- Front half of a walking robot's round head: it covers a circuit board that pupils should see working, and infrared light must pass out and back.
- Datum: centre of the seam with the rear half. x to the side, y up, z forward.
- M2 screws at x = ±41.5, y = 0, through a 1 mm bracket centred in the seam, 7 mm high at the board and reaching outward. Body walls stand at x = ±48.
- Board: 64 mm across, just behind the seam. Its tallest parts reach z = 14.5.
- A switch lever leaves downward at x = 0, sweeping 6 mm sideways, z = 1.2 to 3.8.
- A trimmer at (11, −19.5) needs a screwdriver.
- The deck has a round cut-out of 32 mm radius about the datum, its top at y = −13. A notch widens it to x = ±34.5 at the seam, up to z = 1.5. Ahead of the notch the deck flanks the head with two horns, out to z = 11.8, which close in to x = ±31.5 at z = 9.3.
- Comes off for service; 20,000 a year.

A see-through cover 68 mm across, with one open side, suits vacuum forming. Clear PETG, 0.5 mm thick, shows the board and lets the infrared through. Over a half sphere the sheet's area doubles, from πr² to 2πr², and its thickness halves, so the sheet must be 1 mm to leave about 0.5 mm on the dome. The rim may stay up to 1 mm thick, which the notch's 1.5 mm still takes.

The dome has a 34 mm outer radius. At the deck's level that narrows to √(34² − 13²) = 31.4 mm, so it passes the 32 mm cut-out. Inside, it clears the board's edge and its tallest parts. The wall near the seam leans 4° to leave the tool.

A narrow rim, out to 35.5 mm, stiffens the edge and fits the deck's notch. At each side it widens into an ear 14 mm high for the M2 screw. The seam is set forward by 0.5 mm there, half the bracket's thickness, so the shells still meet elsewhere.

At the bottom a small hood, 4.5 mm high inside, lets the switch lever out with room for its travel. A 7 mm hole in front of the trimmer takes the screwdriver. Outline and holes are trimmed after forming.

For service the shell comes off forward and upward, at about 30°. Straight forward, its rim would catch the deck's horns: at the deck's level it reaches √(35.5² − 13²) = 33.0 mm to each side, and the horns leave 31.5 mm. At 30° it has risen 5 mm by their narrowest place and reaches only √(35.5² − 18²) = 30.6 mm.

CAD program (CadQuery, mm):

```python
"""Head shell."""

import math
import cadquery as cq

M2_HOLE = 2.4
SIDE_X = 48  # inner face of a side plate
STEEL_T = 1
HEAD_R, SHELL_T, RIM_R = 34, 0.5, 35.5
SHELL_DRAFT = 4
EAR_X, EAR_W, EAR_SCREW_X, EAR_R = 45.8, 14, 41.5, 3
HOOD_W, HOOD_H = 9, 4.5  # lets the switch lever out
PORT, PORT_D = (11, -19.5), 7  # for the trimmer


def trapezoid(plane, width, height, angle, base=0):
    """A trapezoid that stands on its long side, centred, at height base."""
    top = width / 2 - height / math.tan(math.radians(angle))
    return (
        cq.Workplane(plane)
        .polyline([(-width / 2, base), (width / 2, base), (top, base + height), (-top, base + height)])
        .close()
    )


def shell_form(skin, reach=SIDE_X + 4, depth=1):
    """The shape that the shell is drawn over, grown by skin: dome, bracket seats and switch hood on a base."""
    radius = HEAD_R - SHELL_T + skin
    draft = math.radians(SHELL_DRAFT)
    middle = (draft + math.pi / 2) / 2
    dome = (
        cq.Workplane("XZ")
        .lineTo(radius / math.cos(draft), 0)
        .lineTo(radius * math.cos(draft), radius * math.sin(draft))
        .threePointArc((radius * math.cos(middle), radius * math.sin(middle)), (0, radius))
        .close()
        .revolve(360, (0, 0, 0), (0, 1, 0))
    )
    base = (
        cq.Workplane("XY", origin=(0, 0, -depth))
        .box(2 * reach, 2 * reach, depth + skin, centered=(True, True, False))
    )
    seats = trapezoid("YZ", EAR_W + 8 + skin, STEEL_T / 2, 45, base=skin).extrude(reach, both=True)
    hood = (
        trapezoid("XZ", HOOD_W + 2 + 2 * skin, HOOD_H + skin, 80)
        .extrude(reach)
        .edges("|Y").edges(">Z")
        .fillet(1 + skin)
    )
    return dome.union(base).union(seats).union(hood)


def shell_outline(height):
    return (
        cq.Workplane("XY")
        .circle(RIM_R)
        .extrude(height)
        .union(cq.Workplane("XY").box(2 * EAR_X, EAR_W, height, centered=(True, True, False)))
        .edges("|Z")
        .fillet(EAR_R)
    )


screw_holes = (
    cq.Workplane("XY", origin=(0, 0, -1))
    .pushPoints([(-EAR_SCREW_X, 0), (EAR_SCREW_X, 0)])
    .circle(M2_HOLE / 2)
    .extrude(HEAD_R + 2)
)
port = cq.Workplane("XY", origin=(0, 0, -1)).center(*PORT).circle(PORT_D / 2).extrude(HEAD_R + 2)

result = (
    shell_form(SHELL_T)
    .cut(shell_form(0))
    .intersect(shell_outline(HEAD_R + 1))
    .cut(screw_holes)
    .cut(port)
)
```
